A shaft turns through 90 degrees, and its controller must know when 14 degrees remain before each end. The signal has to stay on from there to the end stop.

Two inductive switches, M8, flush, rated for 2 mm, look straight at the shaft's axis, one for each end. Their faces are 28.2 mm from the axis, and they stand 20 mm apart along it. The shaft is 24.98 mm in diameter and smooth there. One target piece per switch is wanted, the same for both.

End-stop blocks close by leave a free radius of 28 mm. The far switch is 9 mm from a bearing plate. The angle is set at assembly and must then hold against vibration; there is no other load. Dust gets in. Volume is 300 a year.

An inductive switch wants steel, so the cam is 10 mm S235, zinc-plated. It is cut by laser with an undersized bore, which is then reamed to 25 mm to run true on the shaft.

The body is 42 mm in diameter, leaving 7.2 mm to the switch: safely off. One lobe reaches a radius of 27 mm, which leaves 1.2 mm: safely on, and 1 mm inside the stop blocks.

The lobe is 14 mm wide. At its tip that is 15 degrees to each side of its middle. When its edge arrives 14 degrees before the end, its middle is still 1 degree short of the switch at the stop, so the signal never drops.

An M5 set screw through the 8.5 mm wall, a quarter turn from the lobe, lets the angle be set freely. A key would fix it. The screw goes in with medium threadlocker, so that vibration doesn't work it loose. The thickness covers the 8 mm switch and keeps 4 mm from the bearing plate.

CAD program (build123d, mm):

```python
"""Limit cam."""

from build123d import *

X, Y, Z = Vector(1, 0, 0), Vector(0, 1, 0), Vector(0, 0, 1)
ON = (Align.CENTER, Align.CENTER, Align.MIN)
TILT_SHAFT_D = 25
CAM_T = 10
CAM_D = 42
CAM_LOBE_R = 27
CAM_LOBE_W = 14


def at(origin, z=Z, x=None):
    """A place whose own z axis points along z."""
    z = Vector(z)
    return Plane(origin, x_dir=x or (Y if abs(z.X) > 0.1 else X), z_dir=z).location


def holes(d, places, depth=1500):
    """Holes that reach half the depth to each side of their places."""
    with Locations(*places):
        Cylinder(d / 2, depth, mode=Mode.SUBTRACT)


with BuildPart() as cam:
    with BuildSketch(Plane.XY.offset(-CAM_T / 2)):
        Rectangle(2 * CAM_LOBE_R, CAM_LOBE_W, align=(Align.MIN, Align.CENTER))
        Circle(CAM_LOBE_R, mode=Mode.INTERSECT)
        Circle(CAM_D / 2)
    extrude(amount=CAM_T)
    holes(TILT_SHAFT_D, [(0, 0)])
    with Locations(at((0, 0, 0), -Y)):
        Cylinder(2.5, CAM_D, align=ON, mode=Mode.SUBTRACT)  # tapped M5

result = cam.part
```
